A drone's folding arm is locked by a hinged hoop round its joint. I need the hand lever that pulls the hoop tight and keeps it so.

Datum is the lever's pivot, a fixed 8 mm journal, 20.2 mm long. With the lever shut, the hoop's pull screw points along x; its 7 mm head is centred on y 0 and its top face is at x -39. The hoop is 19.6 mm wide with an outer radius of 45.5 mm about (-12.3, -46), and the lever must close round it. It ends in the ear that holds the screw, from x -33 to -26 and up to y 4.2. From there to the pivot only the joint's flange lies under the lever, 40 mm in radius about the same centre.

A safety catch, 7.8 mm wide, rocks on a 3 mm pin at (-63.5, -31) in the lever's tail. It snaps under a tooth on the hoop, 6 mm wide, which reaches out through the tail to x -61 at about y -42.5. Its coil spring, 4.5 mm across, pushes along x at y -22 and needs a seat at x -56.4.

In flight the hoop pulls with up to 750 N. Gloved hands, no tools, 127° of swing, outdoors. 40,000 a year.

The pull of up to 750 N comes back on every flight, and the hook must not creep, so the lever is metal. At 40,000 a year it is die-cast in A380, lying on its side, 19 mm wide.

The hook does two jobs. A ramp first draws the screw head in by 1.4 mm. After that the face is an arc of 39.1 mm radius about the pivot and covers the whole head. On an arc centred on the pivot the pull has no lever arm, so it doesn't push the lever open.

The inside corner where the hook's face meets the neck has a radius of 1.5 mm. The pull runs 8.2 mm below the middle of the neck, which is 5.5 mm high and 19 mm wide, so 750 N gives about 70 MPa there; a sharp corner would at least double it, to the 140 MPa or so that A380 bears in fatigue. Reckoned as a curved bar, the rounded corner sees about 125 MPa at most, and the pull never reverses. The radius clears the screw head by 0.6 mm.

Beyond the hook the tail curves down round the hoop. A slide in the die forms the slot for the safety catch, 8.2 mm wide, with a small peg that holds the spring. Wings at the tip make it 34 mm wide for a gloved finger. Pockets and blind holes from both sides thin the thick places. Only the two pivot holes are reamed: 8.03 mm to turn on the journal, 2.98 mm to grip the pin.

The part in CadQuery (millimetres):

```python
"""Latch lever. The red lever, pivot at the origin. Its ramp draws the hoop in by 1.4 mm; then its hook, an arc about the pivot, covers the whole screw head, and the safety catch in its tail drops in."""

import math
import cadquery as cq

DRAFT = 1


def polar(r, a): return r * math.cos(math.radians(a)), r * math.sin(math.radians(a))


JOURNAL_D = 8
HOOK_REACH = 39
SAFETY_PIVOT = (-63.5, -31)
SAFETY_HALF = 3.9
SLOT_FLOOR = -56.4
SLOT_END = -25.5
SPRING_Y = -22


def outline(points, r=0, z=0):
    """A closed wire at height z through corners (x, y) or (x, y, radius)."""
    spots, path = [cq.Vector(p[0], p[1]) for p in points], []
    for k, p in enumerate(spots):
        radius = points[k][2] if len(points[k]) > 2 else r
        if not radius:
            path.append([p])
            continue
        a, b = (spots[k - 1] - p).normalized(), (spots[(k + 1) % len(spots)] - p).normalized()
        half = a.getAngle(b) / 2
        trim = radius / math.tan(half)
        path.append([p + a * trim, p + (a + b).normalized() * (radius / math.sin(half) - radius), p + b * trim])

    wire = cq.Workplane("XY", origin=(0, 0, z)).moveTo(path[-1][-1].x, path[-1][-1].y)
    for corner in path:
        wire = wire.lineTo(corner[0].x, corner[0].y)
        if len(corner) == 3:
            wire = wire.threePointArc((corner[1].x, corner[1].y), (corner[2].x, corner[2].y))
    return wire.close()


LEVER_HALF = 9.5
LEVER_CORES = [(-29, 8.1, 2.6), (-35.5, 8, 2.6), (-43, -0.2, 3.4), (-44.8, -5.4, 3.6), (-49.5, -11, 3)]


def safety_slot():
    """The room in the lever's tail; a peg on its floor holds the spring."""
    wide = 2 * SAFETY_HALF + 0.4
    x, length = SLOT_FLOOR + 3, 45
    near = wide / 2
    far = near + length * math.tan(math.radians(0.6))
    slot = (
        cq.Workplane("XZ", origin=(0, -8, 0))
        .polyline([(x, -near), (x, near), (x - length, far), (x - length, -far)])
        .close()
        .extrude(44)
    )
    step = cq.Workplane("XY", origin=(SLOT_FLOOR, SLOT_END, 0)).box(4, 30, 20, centered=(False, False, True))
    peg = cq.Workplane("YZ", origin=(SLOT_FLOOR, SPRING_Y, 0)).circle(3.2 / 2).extrude(-1.5, taper=5)
    return slot.cut(step).cut(peg)


hook = [(*polar(math.hypot(HOOK_REACH, 3.15), a), 1.5 * (a == 172)) for a in (*range(186, 175, -2), 175, 172)]  # the last corner, at the neck, is rounded against fatigue
shape = [(6.8, -6.6, 5), (6.8, 6.6, 6), (-16, 11.5, 25), (-43.5, 10.8, 7), (-49, -6, 20), (-66.8, -27, 8), (-67.8, -36, 3), (-70.5, -39.5, 1.5), (-65.3, -43, 1.5), (-57.3, -37, 5), (-53.2, -20, 30),
         (-43.5, -9, 2), (-40, -7, 1), *hook, (-24, 5.2, 4), (-14, 1.5, 12), (-5.5, -6.6, 4)]

# one half, from the middle plane up
lever = outline(shape).extrude(LEVER_HALF, taper=DRAFT)
lever = lever.cut(
    outline([(-7.5, 0), (-4.5, 6), (-16, 8.8), (-22, 8.8), (-22, 7), (-15, 4.4)], 0.8, LEVER_HALF)
    .extrude(-7.8, taper=DRAFT)
)
for x, y, d in LEVER_CORES:
    lever = lever.cut(cq.Workplane("XY", origin=(x, y, LEVER_HALF)).circle(d / 2).extrude(-7.8, taper=DRAFT))
# finger wings
lever = lever.union(
    outline([(-65, -35.6), (-69.6, -39.4), (-65.3, -42.4), (-61, -39.2)], 1.4).extrude(17, taper=DRAFT)
)

lever = lever.mirror("XY", union=True).cut(safety_slot())

# reamed bores for the journal and the safety catch's pin
bores = (
    cq.Workplane("XY")
    .circle((JOURNAL_D + 0.03) / 2)
    .moveTo(*SAFETY_PIVOT)
    .circle(2.98 / 2)
    .extrude(LEVER_HALF + 0.5, both=True)
)

result = lever.cut(bores)
```
